Near the end of its stroke an air piston runs over a fixed tube. This seal must trap the air outside the tube, yet let air flow freely the other way when the piston starts back.

- It sits in an internal groove in the piston, 13.4 mm in diameter and 4 mm long. The inner flank opens to 9.6 mm, the outer one, toward the tube, to about 10.6 mm.
- The tube is 8 mm across, with a tapered 6 mm nose, and may arrive a few tenths off centre.
- Trapped air pushes the seal toward the inner flank. On restart, supply air at up to 8 bar comes from behind that flank and must reach the piston's face.
- It meets the tube at up to 0.5 m/s, greased, in unlubricated air.
- It is pushed in by hand through the outer opening.
- 6,000 a year.

A seal that floats can work as its own check valve, so no separate valve is needed. It is 12.5 mm across and 3.4 mm long, which leaves 0.45 mm all round and 0.6 mm endways.

When air is trapped, the flat heel is pressed on the inner flank and the lip on the tube. The lip is 7.6 mm inside, so the tube spreads it by 0.2 mm a side; the heel's 8.5 mm bore stays clear. On restart the seal slides off the flank. Air passes round its outside and through six notches in the skirt, 2.4 mm wide and 0.9 mm deep. Without them the skirt would close on the outer flank and block the way. The radial float also lets the seal follow a tube that is off centre.

Nitrile suits greased air service and folds through the 10.6 mm opening. The mould parts at the lip's end and at the notches' floor, so no flash lies on the lip's inner face or the heel.

The model, in CadQuery:

```python
"""Cushion seal. A one-way seal that floats in its groove, from its heel at z = 0. Trapped air presses the heel on the groove's inner flank and the lip on the tube.
Supply air pushes it off that flank, and passes round its outside and through the notches of its skirt."""

import cadquery as cq

TUBE_D = 8
CUSHION_SEAT_R, CUSHION_SEAT_FROM, CUSHION_SEAT_TO = 6.7, 55.6, 59.6
CUSHION_LIP_LENGTH, CUSHION_HEEL, CUSHION_LIP_R, CUSHION_LIP, CUSHION_SKIRT = 3.2, 1.5, 3.8, 0.7, 0.8
CUSHION_FLOAT, CUSHION_BYPASS, CUSHION_NOTCHES, CUSHION_NOTCH_W, CUSHION_NOTCH_DEPTH = 0.6, 0.45, 6, 2.4, 0.9
CUSHION_SEAL_LENGTH = CUSHION_SEAT_TO - CUSHION_SEAT_FROM - CUSHION_FLOAT


def turned(profile, plane="XZ"):
    """A closed profile on the plane, turned about the axis."""
    return cq.Workplane(plane).polyline(profile).close().revolve(360, (0, 0, 0), (0, 1, 0))


outer, lip, length = CUSHION_SEAT_R - CUSHION_BYPASS, CUSHION_LIP_R, CUSHION_SEAL_LENGTH
heel, skirt = TUBE_D / 2 + 0.25, outer - CUSHION_SKIRT
seal = turned([(heel, 0), (outer, 0), (outer, length), (skirt + 0.1, length), (skirt, CUSHION_HEEL),
               (heel + CUSHION_LIP - 0.1, CUSHION_HEEL), (lip + CUSHION_LIP, CUSHION_LIP_LENGTH), (lip, CUSHION_LIP_LENGTH), (lip, CUSHION_LIP_LENGTH - 0.4)])
notches = (
    cq.Workplane("XY")
    .workplane(offset=length)
    .polarArray(outer, 0, 360, CUSHION_NOTCHES)
    .rect(3 * CUSHION_SKIRT, CUSHION_NOTCH_W)
    .extrude(-CUSHION_NOTCH_DEPTH)
)

result = seal.cut(notches)
```
